Four of these legs hold up a 13.4 kg drone, so we need 1,200 a year. Each joins a cross tube under the belly to a skid and should spring a little on touchdown.

Measure from the skid's axis. The cross tube's open end is 147.4 mm inboard and 382.7 mm up, and the tube slopes down toward the skid at 43° to the horizontal. Its bore is 12.86 mm, straight for 35 mm, with a 3 mm cross pin 22.8 mm in from the end, square to the leg's plane. At the skid a clamp with a 12.7 mm bore grips the leg upright, from 8 to 52 mm above the axis.

In a hard landing the skid pushes straight up with 300 N on one leg, on ground so slippery that it slides freely. Salt water gets everywhere.

With the skid free to slide, 300 N bends the leg most where it enters the cross tube: 300 × 147 mm = 44 N m. The clamp and the bore fix the outside at 12.7 mm, so strength has to come from wall and alloy. In 7075-T6 with a 1.4 mm wall the section modulus is 127 mm³. The stress is 348 MPa against a yield of about 503.

This alloy doesn't take tight bends in the hard state, so the leg is one wide arc of 456 mm radius. Its skin stretches by 6.35 / 456 = 1.4%. The arc turns through 47°, from upright at the skid to the cross tube's slope.

The top has 34 mm of straight tube, of which about 31 mm goes into the bore to be bonded. The foot is straight for 39 mm, and over the clamp's last 5 mm the arc strays by only 0.03 mm. A 3 mm hole, 8 mm from the top end, takes the pin, which sets depth and turn while the glue cures. Anodising protects it from salt.

The part in CadQuery (millimetres):

```python
"""Leg bow. The origin is the centre of its foot, 8 mm above the skid's axis; Z points up and -X inboard.

BELLY, CROSS_Z and FOOT_Z are heights from the point where the drone's arm axes meet.
"""

from math import cos, radians, sin
import cadquery as cq

BELLY = -36
CROSS_D = 17.462
CROSS_HALF = 126
CROSS_BEND = 43
LEG_D, LEG_WALL, LEG_R, LEG_START, LEG_TOP, LEG_FOOT = 12.7, 1.4, 456, 52, 34, 39
SADDLE_SET = 2.4
LEG_PIN = 3
LEG_PIN_AT = 26
CROSS_Z = BELLY - SADDLE_SET - CROSS_D / 2
SKID_X = CROSS_HALF + LEG_START * cos(radians(CROSS_BEND)) + LEG_R * (1 - sin(radians(CROSS_BEND)))
FOOT_Z = CROSS_Z - LEG_START * sin(radians(CROSS_BEND)) - LEG_R * cos(radians(CROSS_BEND)) - LEG_FOOT


def polar(r, angle):
    return r * cos(radians(angle)), r * sin(radians(angle))


def leg_pin():
    x, z = polar(LEG_PIN_AT, -CROSS_BEND)
    return CROSS_HALF + x - SKID_X, CROSS_Z + z - FOOT_Z


dx, dz = polar(LEG_R, 90 - CROSS_BEND)
path = (
    cq.Workplane("XZ")
    .lineTo(0, LEG_FOOT)
    .tangentArcPoint((dx - LEG_R, LEG_FOOT + dz), relative=False)
    .polarLine(LEG_TOP, 180 - CROSS_BEND)
    .wire()
)

pin = cq.Workplane("XZ").pushPoints([leg_pin()]).circle(LEG_PIN / 2).extrude(LEG_D, both=True)

result = (
    cq.Workplane("XY")
    .circle(LEG_D / 2)
    .circle(LEG_D / 2 - LEG_WALL)
    .sweep(path)
    .cut(pin)
)
```
